In a robot claw, a screw drive pushes a bronze nut to and fro, and something has to stop the nut from turning and shut out sand at the front. Measure from the drive's front face.

The drive sits in a pocket 41.4 mm square with 5 mm corner radii, whose mouth is at 26.5 mm. The nut is 28 mm wide and 26 mm high, and moves between 1.6 and 23.9 mm. The fingers' 23.6 mm thick tongues reach it from both sides, at mid height. The screw turns with up to 1 N m. In the pocket's lower wall are two 3.4 mm holes at 13 mm, 8 mm either side of the middle.

It has to come off for greasing. Two a year.

One piece can do both jobs: a front plate with two legs that run back along the nut's upper and lower faces. Printing it in PA12 needs no tool for two a year, and the nylon slides well on greased bronze.

The plate is 41 mm square and 2 mm thick, flush with the pocket's mouth, and clears the nut by 0.6 mm. The legs are 28 mm wide and stand 26.4 mm apart, so the nut has 0.2 mm on each side once the cover is screwed down. The screw's 1 N m presses its edges on them with about 1 / 0.028 = 36 N. The sides stay open for the fingers' tongues, so some sand can still get in there.

The upper leg is 7.1 mm thick and the lower one 7.5 mm, and both reach back to the drive's face, which stops the cover from being pushed in. The lower leg has two 4 mm holes for M3 inserts, so two screws through the pocket's wall hold it. But they also pull it down onto that wall, by (41.4 - 41) / 2 = 0.2 mm. With legs of equal thickness the upper one would then touch the nut and could make it bind, so the gap between them lies 0.2 mm above the cover's middle.

The part in CadQuery (millimetres):

```python
"""Palm cover. Closes the palm; its two legs guide the nut. x runs to the front, z up; the drive's front face lies at x = 91."""

import cadquery as cq

PALM_FRONT = 117.5
PALM_FLOOR = 71
GRIP_MOTOR = 41
GRIP_MOTOR_L = 20
FINGER_PIVOT = (104, 32)
NUT = (15, 28, 26)
COVER_WALL = 2
COVER_DROP = 0.2  # the screws pull the cover down by this much, onto the pocket's lower wall

COVER_SCREWS = [(FINGER_PIVOT[0], y) for y in (-8, 8)]

front, side = PALM_FRONT - COVER_WALL, GRIP_MOTOR / 2
leg = PALM_FLOOR + GRIP_MOTOR_L - front

plate = (
    cq.Workplane("YZ", origin=(front, 0, 0))
    .rect(GRIP_MOTOR, GRIP_MOTOR)
    .extrude(COVER_WALL)
    .edges("|X")
    .fillet(5)
)
gap = (
    cq.Workplane("YZ", origin=(front, 0, COVER_DROP))
    .rect(NUT[1], NUT[2] + 0.4)
    .extrude(leg)
)
legs = (
    cq.Workplane("YZ", origin=(front, 0, 0))
    .rect(NUT[1], GRIP_MOTOR)
    .extrude(leg)
    .cut(gap)
)
screws = (
    cq.Workplane("XY", origin=(0, 0, -side))
    .pushPoints(COVER_SCREWS)
    .circle(4 / 2)
    .extrude(5.8)
)

result = plate.union(legs).cut(screws)
```
